- Seals the place where a drone's arm leaves its two-part plastic cover.
- Measure from the arm's axis and the cover's outer face.
- Arm: octagonal aluminium tube, 36 mm across flats, corners cut by 8 mm and rounded to 3 mm. The collar is slipped on from its free end.
- Cover: wall 2.4 mm, leaning 2 degrees. The opening is 48 mm wide and 41 mm high with sloped corners, and is widest 4 mm below the axis. The cover splits at that level, and its halves close on the collar from above and below.
- The arm trembles with its motor; the cover must not rattle on it.
- Spray, dust, sun and farm chemicals.
- Twelve thousand a year.

The collar has to seal on two stiff parts that move slightly against each other, so it is soft: EPDM, compression moulded, with a side core for the bore.

A groove 3 mm wide takes the 2.4 mm leaning wall, tightly at the top: from the split to the top of the opening the wall leans inward by 0.9 mm, so it spans 3.3 mm in all, and the soft inner flange bends back by 0.3 mm there. The body in the groove is 0.35 mm larger than the opening on every side, and the bore is 0.35 mm smaller than the tube on every side. Closing the cover therefore squeezes both joints without glue.

Outside, a flange of 57 x 46 mm and 3 mm thick covers the edge of the opening, with its outer edge rounded to 2 mm. Inside, a 2 mm flange of 57 x 44 mm stops the collar from being pulled out along the arm.

The mould parts 4 mm below the axis, at the widest level, which is also where the cover splits.

CAD program (FreeCAD, mm):

```python
"""Arm collar."""

import FreeCAD as App
import Part
from FreeCAD import Vector

SEAM = -4
SHELL_WALL = 2.4
NOTCH_W, NOTCH_H, NOTCH_R = 48, 41, 6
COLLAR_W, COLLAR_H, COLLAR_T = 57, 46, 3
COLLAR_SQUEEZE = 0.35  # into the shells and onto the tube
INNER_AF = 36
INNER_CORNER = 8
INNER_R = 3


def left_and_right(half):
    """An outline from its half on the +x side."""
    return [*half, *((-x, y) for x, y in reversed(half) if x)]


def inset(points, by):
    """A polygon with each side moved inward."""
    points, out = [Vector(x, y, 0) for x, y in points], []
    for a, b, c in zip([points[-1], *points], points, [*points[1:], points[0]]):
        m, n = (Vector(0, 0, 1).cross(v).normalize() for v in (b - a, c - b))
        corner = b + (m + n) * (by / (1 + m.dot(n)))
        out.append((corner.x, corner.y))
    return out


def octagon(across, corner):
    a, b = across / 2, across / 2 - corner
    return [(a, -b), (a, b), (b, a), (-b, a), (-a, b), (-a, -b), (-b, -a), (b, -a)]


def rectangle(width, height):
    a, b = width / 2, height / 2
    return [(a, -b), (a, b), (-a, b), (-a, -b)]


def prism(points, start, length, radius=0):
    """An outline in the YZ plane, extruded along X, with its corners rounded."""
    corners = [Vector(start, y, z) for y, z in points]
    solid = Part.Face(Part.makePolygon([*corners, corners[0]])).extrude(Vector(length, 0, 0))
    if radius:
        solid = solid.makeFillet(radius, [e for e in solid.Edges if e.BoundBox.XLength > 1])
    return solid


NOTCH = left_and_right([(NOTCH_W / 2 - NOTCH_R, -NOTCH_H / 2), (NOTCH_W / 2 - 0.5, NOTCH_R - NOTCH_H / 2), (NOTCH_W / 2, SEAM),  # the opening for a collar, widest at the seam
                        (NOTCH_W / 2 - 0.5, NOTCH_H / 2 - NOTCH_R), (NOTCH_W / 2 - NOTCH_R, NOTCH_H / 2)])

near = -SHELL_WALL - 0.6
outer = prism(rectangle(COLLAR_W, COLLAR_H), 0, COLLAR_T, 7)
outer = outer.makeFillet(2, [e for e in outer.Edges if e.CenterOfMass.x > COLLAR_T - 0.01])
inner = prism(rectangle(COLLAR_W, COLLAR_H - 2), near - 2, 2, 7)
neck = prism(inset(NOTCH, -COLLAR_SQUEEZE), near, -near)
tube = prism(inset(octagon(INNER_AF, INNER_CORNER), COLLAR_SQUEEZE), -10, 20, INNER_R - COLLAR_SQUEEZE)

result = neck.multiFuse([outer, inner]).cut(tube).removeSplitter()
Part.show(result)
```
